The pilot's camera in a drone's nose is 19 mm square, 8 mm thick and 8 g in mass, with an M2 thread in the middle of two opposite sides. Its holder bolts up against two M2 threaded bosses, 6 mm across, at x = 0 and y = ±17.5 mm, whose lower faces are the datum plane. The camera's side screws must lie at x = -2 mm, 10.3 mm above that plane, with the lens tilted 45 degrees from upright and the angle open to small changes; thick battery leads loop underneath, up to 2.5 mm below the plane between the bosses, but over 5 mm below it at their screws. It shakes with the motors, gets warm in the sun, and is made 150 times a year.

Only 2.5 mm is free between the bosses' plane and the top of the leads, so the base is a flat plate 2 mm thick, which leaves 0.5 mm over the leads. The heads of its two screws hang 2 mm lower, 4 mm below the plane, where the leads have dropped away. It measures 16 x 41 mm and reaches just past both screws.

Two cheeks 1.6 mm thick rise from it, 19.1 mm apart, so the camera slips in with 0.05 mm a side. The side screws pull the cheeks against it, and friction holds the tilt. Loosening them lets the camera turn. At 45 degrees its lowest corner reaches 9.55 mm below the screws, and clears the base by 0.75 mm.

Each cheek is broad at the foot and narrows to a round end about the screw, because the shaking load bends it most at the foot. Printed in ASA on its base with the cheeks up, it needs no supports.

The part in build123d (millimetres):

```python
"""Camera cradle. z = 0 is the base's underside; the datum plane, the bosses' lower faces, is z = 2.

CAMERA_Z and CRADLE_Z are heights above the seam between the drone's nose and body.
"""

from build123d import *

CAMERA_X = -2
CAMERA_Z = 44.3
CAMERA_W = 19
CRADLE_Z, CRADLE_T, CRADLE_W, CRADLE_SCREW_Y, CHEEK_T, CHEEK_GAP = 32, 2, 16, 17.5, 1.6, 0.05  # the loop of the pack's leads passes under it
BOSS_D = 6
M2_CLEAR = 2.2

pivot, inside = (CAMERA_X, CAMERA_Z - CRADLE_Z), CAMERA_W / 2 + CHEEK_GAP
with BuildPart() as cradle:
    with BuildSketch():
        RectangleRounded(CRADLE_W, 2 * CRADLE_SCREW_Y + BOSS_D, 3)
        with GridLocations(1, 2 * CRADLE_SCREW_Y, 1, 2):
            Circle(M2_CLEAR / 2 + 0.1, mode=Mode.SUBTRACT)
    extrude(amount=CRADLE_T)
    with BuildSketch(Plane.XZ.offset(inside)) as cheek:
        with BuildLine():
            Line((-CRADLE_W / 2, CRADLE_T), (CRADLE_W / 2, CRADLE_T))
            CenterArc(pivot, 3.5, 0, 180)
        make_hull()
        with Locations(pivot):
            Circle(M2_CLEAR / 2, mode=Mode.SUBTRACT)
    mirror(extrude(amount=CHEEK_T), Plane.XZ)

result = cradle.part
```
